Two people hang a 10 kg brush head on a robot and then let a spring plunger in on each side. Design the boss that holds the plunger in the head's arm and keeps it in line until its pin is home.

Measure along the pivot axis from the arm's inner face. The arm is 4 mm stainless plate with a 20.2 mm hole; the boss is welded in. The plunger has an M12 x 1.5 thread, 12 mm long, and its hexagon must bear 12 mm outboard of the datum.

Inboard, a plastic bush stands on the chassis bracket, whose face is at 5 mm. The bush is a 45° cone, 23 mm across at its base and 4.7 mm high, with a 0.5 mm cylindrical land at the base. The head arrives from ahead and above, moving down at 30° for its last 10 mm.

The pin puts up to 330 N across the boss. Expect rain and wash water. Quantity: 600 a year.

The cone can locate the head if the boss carries a matching cup, but a full cup couldn't pass over it from the side. So I turn a 26 mm cup, 4.2 mm deep, with a 45° inside and a 23 mm mouth, and mill half of it away. The remaining half rests on the cone from ahead and above. With the head centred, 0.3 mm stays free between them along the axis.

The body is 20 mm across and 12 mm long. It passes through the arm, and the half cup's shoulder lands on the arm's inner face, which sets the depth for welding. The far end is then the plunger's seat.

The M12 x 1.5 thread is cut right through after welding, so that heat can't distort it. The cup's cone runs on about 2 mm into the body, which leaves about 10 mm of full thread for the plunger. The material is 304, because free-cutting 303 tends to crack in a weld.

The model, in OpenSCAD:

```openscad
// Plunger boss.

$fn = 96;

FRAME_W = 600;
ARM_X = 305;
BOSS_D = 20;
BOSS_L = 12;
CONE_D = 23;
CUP_D = 26;
CUP_L = 4.2;
SIDE_PLAY = 0.3;

BUSH_FLANGE = ARM_X - FRAME_W / 2 - SIDE_PLAY;
CONE_LAND = 0.5;  // the cone leads the arm in from 4 aside
CUP_MOUTH = CONE_D + 2 * (CONE_LAND + CUP_L - BUSH_FLANGE);
CUP_CUT = CUP_L + 0.3;
TAP_D = 12;  // M12 x 1.5 for the plunger
EDGE = 0.3;
eps = 0.01;

// A round bar standing on z = 0, with the lead-in at its top and, if wanted, at its foot.
module turned_body() {
    rotate_extrude()
        polygon([
            [0, -CUP_L],
            [CUP_D / 2 - EDGE, -CUP_L],
            [CUP_D / 2, -CUP_L + EDGE],
            [CUP_D / 2, -EDGE],
            [CUP_D / 2 - EDGE, 0],
            [BOSS_D / 2, 0],
            [BOSS_D / 2, BOSS_L - EDGE],
            [BOSS_D / 2 - EDGE, BOSS_L],
            [0, BOSS_L]
        ]);
}

// The 45 degree cone of the cup, running out inside the bore.
module cup() {
    translate([0, 0, -CUP_L - eps])
        cylinder(h = CUP_MOUTH / 2 + eps, r1 = CUP_MOUTH / 2 + eps, r2 = 0);
}

// Its half cup, on +x, rests on the bush and holds the plunger before the bore while the head is hung on.
module plunger_boss() {
    difference() {
        turned_body();
        cup();
        translate([-CUP_D, -CUP_D / 2 - eps, -CUP_L - eps])
            cube([CUP_D, CUP_D + 2 * eps, CUP_CUT + eps]);
        cylinder(h = BOSS_L + eps, d = TAP_D);
    }
}

plunger_boss();
```
